- Job: closes the front of a stepper motor, carries the front bearing and bolts the motor (1.15 kg) to the machine.
- Datum: the stator stack's front face, z = 0, negative towards the machine; x right and y up, seen from the stator.
- Stator: 56.4 mm square, corners cut back to 18 mm from the centre planes, bore 35.2 JS6. The rotor begins at z = 3 and has 0.07 mm of air, so bearing and bore must agree within 0.01 mm.
- Bearing: 22 × 7 mm, z = -2.5 to -9.5, free to slide; a wave washer, 1.2 mm high when fitted, lies in front of it.
- Machine plate at z = -13: pilot 38.1 × 1.6, four M4 on a 47.14 mm square, driven from behind.
- Four M3 tie screws at (15.5, 25) and each quarter turn; heads 5.3 × 1.9 mm seat at z = -9.6.
- Coil ends and insulator: octagon 50.4 mm across flats, 7.1 mm high, outside 37.4 mm diameter.
- An 8 mm shaft turns through it.
- Bearing load about 170 N; torque 1.5 N m.
- 20,000 a year.

The bearing must run true to the stator's bore, so the bell centres itself in that bore with a rim of 35.2 mm, 1.5 mm high. Rim and bearing seat are turned in one chucking. As drawn, this still misses the 0.01 mm: at the limits the rim, js6, sits 0.008 mm off centre in the bore and the ring 0.015 mm off in its seat, 22.01 JS7, which makes 0.023 mm. The rim must become m6, which leaves it no play, and the seat 22 H5 with a bearing of class P5; the ring is then 0.0075 mm off at most, which leaves 0.0025 mm for the chucking.

At 20,000 a year the rest is die-cast in A380, with 1° of draft outside, 3° inside and 0.4 mm of stock on the turned faces; rim and seat have at least 0.2 mm a side. The die parts at the tie screws' seats. Their notches are 3.4 mm deep and open to the sides, so the 1.9 mm heads lie 1.5 mm below the flange face.

The seat is 22.01 mm, which lets the outer ring slide, and 8.2 mm deep for bearing and washer. Its boss has a 2 mm wall. An octagonal pocket, 9.5 mm deep, clears the coil ends. The ears are 5 mm thick, with the corners behind them left open for the M4 screws and their driver. The shaft hole of 10 mm leaves 1 mm all round. The pilot's face has a shallow dish.

CAD program (CadQuery, mm):

```python
"""Front bell."""

import math
import cadquery as cq

FRAME = 56.4
FLANGE_R = 1.5
EAR = 5
MOUNT_PITCH = 47.14
MOUNT_HOLE = 5
PILOT_D = 38.1
PILOT_H = 1.6
DISH_D = 28
DISH_DEPTH = 0.8
SHAFT_HOLE = 10
RECESS = 18  # from a centre plane to the wall of a corner recess
RECESS_R = 5
CORNER_R = 1.5
TIE_AT = (15.5, 25)  # one of four, in a pinwheel
TIE_HOLE = 3.2
NOTCH_W = 7.2
NOTCH_DEPTH = 3.4
BELL_L = 13
SHEET = 0.5
STATOR_SHEETS = 108  # the die gauges the strip and adds or drops a sheet, so the stack comes within 0.25
STACK_L = STATOR_SHEETS * SHEET
STACK_MID = BELL_L + STACK_L / 2
STOCK = 0.4  # left on the casting's turned faces; the rim has 0.2 to 0.3 a side, the seat 0.27 at its mouth and more below
CAST_DRAFT = 1
CORE_DRAFT = 3
CAST_R = 0.8
BELL_FLOOR = 3.5
POCKET = 25.7  # from the axis to a side of the eight-sided room for the coils
RIM_H = 1.5
RIM_BORE = 31.6
BOSS_D = 26
LEAD_IN = 0.3
RIM_RELIEF = 0.25
BEARING_W = 7
SEAT_D = 22.01
WAVE_H = 1.2
POLES = 8
BORE = 35.2
RIM_D = BORE  # the rim is a transition fit in it, js6 in JS6, so the magnets' pull finds 0.016 of play there at most
BEARING_SPAN = 59  # between the shaft's shoulders
FRONT_SHOULDER = STACK_MID - BEARING_SPAN / 2
OCTAGON_R = 3.3


def slope(degrees):
    return math.tan(math.radians(degrees))


def turned(point, degrees):
    c, s = math.cos(math.radians(degrees)), math.sin(math.radians(degrees))
    return (point[0] * c - point[1] * s, point[0] * s + point[1] * c)


TIES = [turned(TIE_AT, a) for a in (0, 90, 180, 270)]


def frame_outline():
    """The square with its four corner recesses."""
    return (
        cq.Sketch()
        .rect(FRAME, 2 * RECESS)
        .rect(2 * RECESS, FRAME)
        .clean()
        .vertices("not (<X or >X or <Y or >Y)")
        .fillet(RECESS_R)
        .reset()
        .vertices("<X or >X or <Y or >Y")
        .fillet(CORNER_R)
        .reset()
    )


def octagon(apothem, corner_r=OCTAGON_R):
    return (
        cq.Sketch()
        .regularPolygon(apothem / math.cos(math.pi / POLES), POLES, angle=180 / POLES)
        .vertices()
        .fillet(corner_r)
        .reset()
    )


def revolved(points):
    """A half section, as (radius, z), revolved about Z."""
    return cq.Workplane("XZ").polyline(points).close().revolve(360, (0, 0, 0), (0, 1, 0))


def drafted(sketch, start, end, angle):
    """The sketch extruded from one height to another, narrowing by its draft."""
    return cq.Workplane("XY", origin=(0, 0, start)).placeSketch(sketch).extrude(end - start, taper=angle)


BOSS_TOP = FRONT_SHOULDER - BELL_L  # from the stator face, below it
REAR_SEAT_FLOOR = BOSS_TOP - BEARING_W
FRONT_SEAT_FLOOR = REAR_SEAT_FLOOR - WAVE_H
POCKET_FLOOR = BELL_FLOOR - BELL_L


def bell_rim():
    rim, height = RIM_D / 2 + STOCK / 2, RIM_H - POCKET_FLOOR
    return cq.Workplane(obj=cq.Solid.makeCone(rim + height * slope(CORE_DRAFT), rim, height, cq.Vector(0, 0, POCKET_FLOOR)))


def coil_room():
    """What the die's core takes out around the rim."""
    return (
        drafted(octagon(POCKET), STOCK, POCKET_FLOOR, CORE_DRAFT)
        .cut(bell_rim())
        .faces("<Z")
        .edges()
        .fillet(CAST_R)
    )


def bearing_room(seat_floor, hole_d, hole_end):
    """What the die's core takes out within the rim."""
    lean = slope(CORE_DRAFT)
    rim_bore, boss, seat, hole = RIM_BORE / 2, BOSS_D / 2, SEAT_D / 2 - STOCK - 0.3, hole_d / 2 - STOCK
    groove_floor = POCKET_FLOOR - 0.3
    return (
        revolved([
            (0, hole_end),
            (hole - (seat_floor - hole_end) * lean, hole_end),
            (hole, seat_floor + STOCK),
            (seat, seat_floor + STOCK),
            (seat + (BOSS_TOP - seat_floor) * lean, BOSS_TOP),
            (boss, BOSS_TOP),
            (boss + (BOSS_TOP - groove_floor) * lean, groove_floor),
            (rim_bore - (RIM_H - groove_floor) * lean, groove_floor),
            (rim_bore, RIM_H),
            (0, RIM_H),
        ])
        .edges("%CIRCLE")
        .filter(lambda e: abs(e.Center().z - groove_floor) < 1e-4 or abs(e.radius() - seat) < 1e-4)
        .fillet(CAST_R)
    )


def bell_turning(seat_d, seat_floor):
    """What the lathe takes from the stator side: face, rim and bearing seat."""
    rim, seat = RIM_D / 2, seat_d / 2
    face_chips = revolved([(FRAME, 0), (FRAME, RIM_H), (rim - LEAD_IN, RIM_H), (rim, RIM_H - LEAD_IN), (rim, -RIM_RELIEF), (rim + 2, -RIM_RELIEF), (rim + 2, 0)])
    seat_chips = revolved([(0, seat_floor), (seat, seat_floor), (seat, BOSS_TOP - LEAD_IN), (seat + LEAD_IN, BOSS_TOP), (0, BOSS_TOP)])
    return face_chips.union(seat_chips)


def pilot_turning(pilot_d, pilot_h):
    """What the lathe takes from the outer side: face and pilot."""
    face, pilot = -BELL_L, pilot_d / 2
    return revolved([(FRAME, face), (pilot, face), (pilot, face - pilot_h + LEAD_IN), (pilot - LEAD_IN, face - pilot_h), (FRAME, face - pilot_h)])


FRONT_PARTING = NOTCH_DEPTH - BELL_L


def flange_outline():
    return cq.Sketch().rect(FRAME, FRAME).vertices().fillet(FLANGE_R).reset()


def tie_notch():
    return (
        cq.Workplane("XY", origin=(0, 0, -BELL_L - STOCK))
        .center(TIE_AT[0], TIE_AT[1] + 3)
        .slot2D(6 + NOTCH_W, NOTCH_W, 90)
        .extrude(FRONT_PARTING + BELL_L + STOCK, taper=CORE_DRAFT)
        .faces(">Z")
        .edges()
        .fillet(0.6)
    )


def front_bell_skin():
    """The stator face is z = 0, the flange face z = -BELL_L; the die parts at the tie screws' seats."""
    face, pilot_face = -BELL_L, -BELL_L - PILOT_H
    skin = drafted(flange_outline(), FRONT_PARTING, face - STOCK, CAST_DRAFT)
    notch = tie_notch()
    for angle in (0, 90, 180, 270):
        skin = skin.cut(notch.rotate((0, 0, 0), (0, 0, 1), angle))
    pilot = cq.Solid.makeCone(PILOT_D / 2 + STOCK, PILOT_D / 2 + STOCK + 0.1, PILOT_H, cq.Vector(0, 0, pilot_face))
    dish = cq.Solid.makeCone(DISH_D / 2, DISH_D / 2 - DISH_DEPTH, DISH_DEPTH, cq.Vector(0, 0, pilot_face))
    return (
        skin
        .union(drafted(flange_outline(), FRONT_PARTING, face + EAR, CAST_DRAFT))
        .union(drafted(frame_outline(), FRONT_PARTING, STOCK, CAST_DRAFT))
        .union(cq.Workplane(obj=pilot))
        .cut(cq.Workplane(obj=dish))
    )


def front_bell_casting():
    return (
        front_bell_skin()
        .union(bell_rim())
        .cut(coil_room())
        .cut(bearing_room(FRONT_SEAT_FLOOR, SHAFT_HOLE, DISH_DEPTH - BELL_L - PILOT_H))
    )


def make_front_bell():
    return (
        front_bell_casting()
        .cut(bell_turning(SEAT_D, FRONT_SEAT_FLOOR))
        .cut(pilot_turning(PILOT_D, PILOT_H))
        .faces(">Z")
        .workplane(origin=(0, 0, 0))
        .pushPoints([(0, 0)])
        .hole(SHAFT_HOLE)
        .rarray(MOUNT_PITCH, MOUNT_PITCH, 2, 2)
        .hole(MOUNT_HOLE)
        .pushPoints(TIES)
        .hole(TIE_HOLE)
    )


result = make_front_bell()
```
